We need a hidden bracket that holds a robot's white lower cover to a plate, and also keeps the top edge of the black skirt below in place. Ten a robot, so 3,000 a year.

Measure x inward from the white cover's inner face, and depth down from the plate's underside.

- White cover: upright wall at x 0. Its top lip turns inward, with its underside 2.9 mm above the datum and a 3 mm radius in the corner.
- Plate: edge at x 3.9, 2.66 mm thick, with a slot for an M4 screw at x 13, driven from above.
- Skirt: 3 mm thick, from x 1.2 to 4.2 at its top edge, which stands at depth 22. It is pushed up from below, blind, and comes off for service.

A shoe against the skirt pushes one bracket inward with about 50 N. Nothing may show outside.

The shape is the same all along its length, so it is an extruded 6063 profile, sawn to 25 mm pieces. One section does three jobs.

A nose rises 2.6 mm between the plate's edge and the cover, up under the lip, with a slope that clears the corner's radius. It and the wall below it, 19 mm high, are bonded to the cover. A foot 6 mm thick lies under the plate and has an M4 thread at x 13, so the screw needs no nut.

Below, a tongue stands behind the skirt with its face at x 4.8, which leaves 0.6 mm of play. Its tip slopes away to x 6.5 at depth 33 and leads the edge in when it can't be seen. The skirt just slides out again.

Under 50 N at the tip, the 3.5 mm wall sees 50 x 27 / 51 = 26 MPa just below the foot, even without help from the bond.

The model, in CadQuery:

```python
"""Lower cleat. A length of profile that is bonded under a cover's lip and screwed to the middle plate. The skirt's edge slides up between cover and tongue.

X runs inward from the cover's inner face. Z is the depth below the plate's underside, so the model stands upside down.
"""

import cadquery as cq

CLEAT_T = 6
CLEAT_L = 25
LOWER_HOLE = 13
CLEAT = [(0, 0), (2.2, -2.6), (3.5, -2.6), (3.5, 0), (19, 0), (19, CLEAT_T), (3.5, CLEAT_T), (3.5, 15.5), (8, 15.5), (8, 33), (6.5, 33), (4.8, 29), (4.8, 19), (0, 19)]

cleat = cq.Workplane("XZ").polyline(CLEAT).close().extrude(CLEAT_L / 2, both=True)
hole = cq.Workplane("XY").center(LOWER_HOLE, 0).circle(4 / 2).extrude(400, both=True)

result = cleat.cut(hole)
```
